We need the soft layer of a 24-key keypad, bonded between a circuit board with dome contacts and a hard overlay.

Dimensions are from the lower left corner of the recess, which is 100 x 119.5 mm and 4 deep. Its lower side leans in, and at the floor stands 0.9 above that corner. The board takes 1.6 of that depth and the overlay 1.0.

Contacts: x 11, 30.5, 50 and 69.5 in rows at y 9, 22.5, 36, 49.5 and 63; three more at x 89, y 36, 49.5 and 63; and one at x 89, y 15.75. The overlay's openings are 17.1 x 11.6, except the last, 17.1 x 25.1.

A display's glass, 69.6 x 35.6, stands up to the overlay's underside, centred at x 49.5, y 94.

Gloved fingers must find the keys by touch. Expect wiping with alcohol. 2,000 sets a year.

Twenty-four separate buttons would be slow to place, so a single sheet of rubber carries them all. EPDM stands alcohol and stays springy. The mat is flat, with low keys, and compression moulding suits that.

The base is 1.2 thick. With board and overlay the stack comes to 3.8, just under the recess's 4. The keys are 16.5 x 11, and the tall one 16.5 x 24.5, so each has 0.3 all round in its opening and doesn't rub. They rise 3.2 from the board, which puts their tops 1.0 above the overlay: enough to feel through a glove.

Under each key is a hollow 1.9 deep, with walls of 1.2 and a roof of 1.3. It makes room for the dome, and it lets the key give without dragging its neighbours down.

A plain roof wouldn't work the contacts properly. A metal dome that fits the hollow's width of 8.6 is only about 0.5 high, so such a roof has to sag 1.4 before it touches, which is more than the key stands above the overlay. Each roof therefore has a pip under its middle, 3 across and 1.3 long, which ends 0.1 above the dome.

The display's window is 70.2 x 36.2, which clears the glass by 0.3 on every side.

The part in CadQuery (millimetres):

```python
"""Detector key mat. The recess's lower left corner lies at x 168, y 12.5; z runs up from the board's face."""

import cadquery as cq


def grid(us, vs):
    return [(u, v) for u in us for v in vs]


MAT = 1.2
KEY_HEIGHT = 3.2
PIP_D, PIP_LENGTH = 3, 1.3  # under each key's roof; it ends 0.1 above a dome 0.5 high
DETECTOR_PAD = ((168, 268), (12.5, 132))
DETECTOR_SCREEN = ((183, 252), (89, 124))
DETECTOR_KEYS = [
    *[(u, v, 16.5, 11) for u, v in grid((179, 198.5, 218, 237.5), (21.5, 35, 48.5, 62, 75.5))],
    *[(257, v, 16.5, 11) for v in (48.5, 62, 75.5)],
    (257, 28.25, 16.5, 24.5),
]


def prism(us, vs, r, height):
    """A block with rounded corners that stands on the board's face."""
    return (
        cq.Workplane("XY")
        .box(us[1] - us[0], vs[1] - vs[0], height, centered=False)
        .edges("|Z")
        .fillet(r)
        .translate((us[0], vs[0], 0))
    )


def key_block(key, height, more=0):
    u, v, width, depth = key
    return prism(
        (u - width / 2 - more, u + width / 2 + more),
        (v - depth / 2 - more, v + depth / 2 + more),
        2 + more,
        height,
    )


pad = DETECTOR_PAD
screen = DETECTOR_SCREEN
keys = DETECTOR_KEYS

mat = prism((pad[0][0] + 0.2, pad[0][1] - 0.2), (pad[1][0] + 1.4, pad[1][1] - 0.4), 2, MAT)
mat = mat.cut(
    prism((screen[0][0] - 0.6, screen[0][1] + 0.6), (screen[1][0] - 0.6, screen[1][1] + 0.6), 1.6, MAT)
)
for key in keys:
    mat = mat.union(key_block(key, KEY_HEIGHT))
for key in keys:
    mat = mat.cut(key_block(key, KEY_HEIGHT - 1.3, -1.2))

pips = (
    cq.Workplane("XY", origin=(0, 0, KEY_HEIGHT - 1.3))
    .pushPoints([(key[0], key[1]) for key in keys])
    .circle(PIP_D / 2)
    .extrude(-PIP_LENGTH)
)

result = mat.union(pips)
```
